A gauge head's KF10 flange must be joined by hand to a threaded adapter. Design the nut that draws them together.

Datum: the flange's sealing face; + is toward the tube.

- Flange: 30 mm across, rim from 0 to +3, then a 15° taper down to a 15.5 mm hub that ends at +6. Behind it runs a 14 mm tube to the 40 mm wide case at +53.
- The nut must go on and come off with flange, tube and case already joined, the adapter being out.
- Adapter: M33 x 1.5 external thread, 6 mm long, from -3.9 to -9.9 when tight.
- An O-ring between the faces is squeezed from 5 to 3.9 mm. Expect 2 N m of tightening torque, and up to 108 N from 2 bar inside.
- Room: 50 mm across.
- Light in weight; dry indoor air.
- 3,000 a year.

With flange and case already on the tube, the nut has to go on sideways. One side is therefore open: a 32 mm window admits the 30 mm flange, and a 23 mm throat admits the hub and tube.

What remains behind the flange is a horseshoe lip, about 4.5 mm thick at the throat. Its cone matches the 15° back, so tightening centres the flange.

The M33 thread runs from -10.5 to -1.5 mm. The window stops at -5, which leaves a closed ring 5.5 mm long round most of the adapter's thread. That ring is 4.5 mm thick at the 42 mm diameter and resists spreading.

Glass-filled nylon is light and stiff, and moulding forms this shape in one shot: a slide makes the window, an unscrewing core the thread and cone. Five shallow flutes on the closed side give grip. The lip is open on one side, so the 2 N m needs a test.

The model, in CadQuery:

```python
"""Coupling nut."""

from math import radians, tan
import cadquery as cq

KF_D, KF_RIM, KF_TAPER = 30, 3, 15
DRAFT = 1
PLAY = 0.1
NUT_D, NUT_FRONT, NUT_BACK = 42, -10.5, 8.5
NUT_FRONT_D, NUT_BAND, NUT_BACK_D, NUT_R = 38, (-8.5, 4.5), 33, 2
THROAT_D, WINDOW_W, WINDOW_Z, HORN_X = 23, 32, -5, 11.5
FLUTE_W, FLUTE, FLUTES, FLUTE_PITCH = 6.5, 0.6, 5, 45
NUT_THREAD_D = 33
NUT_THREAD_END = -1.5
NUT_SEAT_D = 31


def turned(*corners):
    """Round piece, from the (radius, z) corners of its half section."""
    return cq.Workplane("XZ").polyline(corners).close().revolve(360, (0, 0, 0), (0, 1, 0))


def flange_back(d):
    """Height of a KF flange's tapered back at diameter d."""
    return KF_RIM + (KF_D - d) / 2 * tan(radians(KF_TAPER))


def nut_bore():
    """The thread, and behind it the cone that fits a KF10 flange's back."""
    return turned((0, NUT_FRONT), (NUT_THREAD_D / 2, NUT_FRONT), (NUT_THREAD_D / 2, NUT_THREAD_END),
                  (NUT_SEAT_D / 2, NUT_THREAD_END), (NUT_SEAT_D / 2 - PLAY, flange_back(NUT_SEAT_D - 2 * PLAY)),
                  (THROAT_D / 2, flange_back(THROAT_D)), (0, flange_back(THROAT_D)))


def window_outline(grow):
    """(y, z) corners of the window, with every side moved out by grow."""
    lip = flange_back(WINDOW_W) + grow
    half = [(WINDOW_W / 2 + grow, WINDOW_Z - grow), (WINDOW_W / 2 + grow, lip),
            (THROAT_D / 2 + grow, lip), (THROAT_D / 2 + grow, NUT_BACK + 1 + grow)]
    return half + [(-y, z) for y, z in reversed(half)]


def nut_window():
    """The flange's and the tube's way in from the side."""
    lip = flange_back(WINDOW_W)
    way_in = (
        cq.Workplane("YZ")
        .polyline(window_outline(0)).close()
        .workplane(offset=NUT_D)
        .polyline(window_outline(NUT_D * tan(radians(DRAFT)))).close()
        .loft(ruled=True)
    )
    throat = (
        cq.Workplane("YZ")
        .polyline([(0, lip), (THROAT_D / 2, lip), (THROAT_D / 2, NUT_BACK + 1), (0, NUT_BACK + 1)]).close()
        .revolve(180, (0, 0, 0), (0, 1, 0))
    )
    return way_in.union(throat)


start, end = NUT_BAND
lean = (end - start) * tan(radians(DRAFT))
flutes = (
    cq.Workplane("XY", origin=(0, 0, NUT_BACK))
    .polarArray(NUT_D / 2, 90, FLUTE_PITCH, FLUTES, fill=False)
    .rect(FLUTE_W, FLUTE_W)
    .extrude(start - NUT_BACK, taper=DRAFT)
    .intersect(turned((NUT_D / 2 - FLUTE, start), (NUT_D, start), (NUT_D, NUT_BACK),
                      (NUT_D / 2 - FLUTE - lean, NUT_BACK)))
)
# blunt ends of the horseshoe
ends = (
    cq.Workplane("XY", origin=(0, 0, NUT_BACK))
    .moveTo(HORN_X + NUT_D / 2, 0)
    .rect(NUT_D, NUT_D)
    .extrude(WINDOW_Z - NUT_BACK, taper=DRAFT)
)
nut = (
    turned((0, NUT_FRONT), (NUT_FRONT_D / 2, NUT_FRONT), (NUT_D / 2, start), (NUT_D / 2 - lean, end),
           (NUT_BACK_D / 2, NUT_BACK), (0, NUT_BACK))
    .edges("%CIRCLE")
    .filter(lambda e: abs(e.Center().z - start) > 0.1)  # front, shoulder and back
    .fillet(NUT_R)
    .cut(flutes)
    .cut(nut_bore())
    .cut(nut_window())
    .cut(ends)
)

result = nut
```
